An artist adjusts the stroke of a running tattoo machine by turning an M3 screw with finger and thumb, often gloved, against the drag of a nylon lock. This is the grip on that screw's outer end, where 4.5 mm of thread is free to carry it, and it must not turn on the screw. A terminal post of 4 mm radius crosses the screw, with its axis 12.7 mm from the grip's near end at the innermost setting; 30,000 a year.

Fingers need a knurl and the screw needs a thread, so this is a small turned knob in brass C360, from 6 mm bar. It is 11.3 mm long, enough for finger and thumb. A straight knurl 0.3 mm deep gives grip in gloves.

The M3 thread is 5.5 mm deep and takes the 4.5 mm of screw with 1 mm to spare; the drill goes to 7 mm for the tap. Thread locker over nine turns of thread keeps the cap from unscrewing when the lock drags.

The nose starts at 4 mm across, which leaves 0.5 mm of wall round the thread, and widens to the full 6 mm at 5.5 mm. A groove 1.1 mm wide and 5 mm across divides the grip, and the outer end is a dome 1.3 mm high.

CAD program (FreeCAD, mm):

```python
"""Contact cap."""

from math import asin, cos, pi, sin
import FreeCAD as App
import Part
from FreeCAD import Vector

M3 = 3
M3_PITCH = 0.5
KNURL_PITCH = 1
KNURL_DEPTH = 0.3
CAP_D, CAP_L, CAP_NOSE, CAP_CONE, CAP_DOME = 6, 11.3, 4, 5.5, 1.3
GROOVE_Z, GROOVE_W, GROOVE_D = 7, 1.1, 5
CAP_THREAD = 5.5
CAP_DRILL = 7


def turned(corners):
    """A solid of revolution about z, from the corners of its half section."""
    points = [Vector(x, 0, z) for x, z in corners]
    face = Part.Face(Part.makePolygon(points + points[:1]))
    return face.revolve(Vector(0, 0, 0), Vector(0, 0, 1), 360)


def tapped(depth, drilled, d, pitch):
    """The room of a blind tapped hole: thread, core hole and drill point."""
    core = (d - pitch) / 2
    return turned([(0, 0), (d / 2, 0), (d / 2, depth), (core, depth), (core, drilled), (0, drilled + 0.6 * core)])


def serrations(d):
    """The section of a straight knurl."""
    teeth = round(pi * d / KNURL_PITCH)
    tooth = ((d / 2, -0.2), (d / 2, 0.2), (d / 2 - KNURL_DEPTH, 0.5))
    return [(r * cos(2 * pi * (k + f) / teeth), r * sin(2 * pi * (k + f) / teeth)) for k in range(teeth) for r, f in tooth]


def knurled(d, length):
    points = [Vector(x, y, 0) for x, y in serrations(d)]
    return Part.Face(Part.makePolygon(points + points[:1])).extrude(Vector(0, 0, length))


r, groove, top = CAP_D / 2, GROOVE_D / 2, GROOVE_Z + GROOVE_W
dome_r = (r**2 + CAP_DOME**2) / (2 * CAP_DOME)
dome_mid = asin(r / dome_r) / 2

outline = Part.makePolygon([
    Vector(0, 0, CAP_L),
    Vector(0, 0, 0),
    Vector(CAP_NOSE / 2, 0, 0),
    Vector(r, 0, CAP_CONE),
    Vector(r, 0, GROOVE_Z),
    Vector(groove, 0, GROOVE_Z),
    Vector(groove, 0, top),
    Vector(r, 0, top),
    Vector(r, 0, CAP_L - CAP_DOME),
])
dome = Part.Arc(
    Vector(r, 0, CAP_L - CAP_DOME),
    Vector(dome_r * sin(dome_mid), 0, CAP_L - dome_r * (1 - cos(dome_mid))),
    Vector(0, 0, CAP_L),
).toShape()

cap = Part.Face(Part.Wire(outline.Edges + [dome])).revolve(Vector(0, 0, 0), Vector(0, 0, 1), 360)
cap = cap.common(knurled(CAP_D, CAP_L))
cap = cap.cut(tapped(CAP_THREAD, CAP_DRILL, M3, M3_PITCH)).removeSplitter()

result = cap
Part.show(result)
```
